- A funnel through which a laboratory coater's cold trap is filled with liquid nitrogen, poured by hand from a flask, about 1.2 l at a time.
- It sits on the open end of an upright stainless tube, 12.7 mm outside and 11.3 mm inside. That end is the datum.
- The tube stands 57 mm out of a worktop. A sheet-metal wall rises beside it, 16 mm from its axis, to well above the tube.
- The cup must stay on while it is knocked and cooled, from room temperature to −196 °C and back, every working day. A flask's lip may push it sideways with 10 N at the rim.
- Hands come near it, so it should carry little cold outward. Nitrogen should run into the tube and not down its outside.
- 100 machines a year, one each.

Most plastics turn brittle at −196 °C, and a metal funnel would frost over and boil off nitrogen. PTFE stays tough at that temperature and conducts heat poorly. I turn the cup from rod, since 100 a year do not justify a mould.

The lower end is a socket 14 mm deep with a bore of 12.6 mm, pressed onto the 12.7 mm tube. PTFE shrinks by about 2% on cooling and steel by only 0.3%, so the grip tightens in the cold. The socket's wall is 3.2 mm thick.

The press fit alone does not keep its grip in the warm. PTFE creeps, and each cooling stretches a whole socket by 0.8 + 1.7 = 2.5%, so the fit's 0.1 mm is lost in time and a knock can lift the cup off. So four slits 1 mm wide run 10 mm up from the socket's foot, and a stainless spring band clip for 19 mm presses the four fingers between them onto the tube. The clip is 8 mm wide and sits at the foot, clear of the unslit ring above, which would hold it off the fingers. Should the bore widen by the full 2.5%, or 0.3 mm, the slits let it close by 4 × 1 / π = 1.3 mm. I choose a clip that pulls with at least 40 N: at a friction of 0.05 the cup, which weighs 0.14 N, then comes off only at 2π × 40 × 0.05 = 13 N. The clip is slipped onto the socket before the cup is pressed on, with its ears turned away from the wall, and gets a turn of 3 mm foam tape over band and ears.

A throat of 10.7 mm lies over the tube's end. It is narrower than the tube's 11.3 mm bore, so the nitrogen falls inside and does not meet the joint. From there a cone opens to a mouth 24 mm across, whose rim is 22 mm above the tube's end.

The outside is 28 mm, which leaves 2 mm to the wall beside it. A push of 10 N at the rim bends the socket's top with 10 × 22 / 543 = 0.4 MPa. It prises at the clip, 10 mm below the tube's end, with 10 × 22 / 10 = 22 N; the clip holds each finger with 1.4 × 40 = 56 N.

The cup leaves 57 − 14 = 43 mm of bare steel tube between its foot and the worktop, cold enough to burn a hand. I therefore ask the tube's designer for a sleeve of closed-cell cryogenic pipe insulation, 43 mm long, 13 mm in the bore and 9 mm thick, put on before the cup; at 31 mm outside it clears the wall by 0.5 mm.

The model, in build123d:

```python
"""Filler cup. z = 0 is its rim; the tube's end, the datum, lies at z = -22."""

from build123d import *

FILL_D = 12.7


def profile(plane, points, radii=()):
    with BuildSketch(plane) as sketch:
        Polygon(*points, align=None)
        for point, r in zip(points, radii):
            if r:
                fillet(sketch.vertices().sort_by_distance((*point, 0))[0], r)
    return sketch.sketch


def turned(points, radii=(), mode=Mode.ADD):
    """Revolves a closed (r, z) profile about z."""
    revolve(profile(Plane.XZ, points, radii), Axis.Z, mode=mode)


with BuildPart() as piece:
    turned([(FILL_D / 2 - 0.05, -36), (9.5, -36), (9.5, -22), (14, -12), (14, 0), (12, 0), (12, -11), (FILL_D / 2 - 1, -20), (FILL_D / 2 - 1, -22), (FILL_D / 2 - 0.05, -22)])
    for length, width in ((20, 1), (1, 20)):  # four slits, so that a band clip can close the socket on the tube
        with Locations((0, 0, -36)):
            Box(length, width, 10, align=(Align.CENTER, Align.CENTER, Align.MIN), mode=Mode.SUBTRACT)

result = piece.part
```
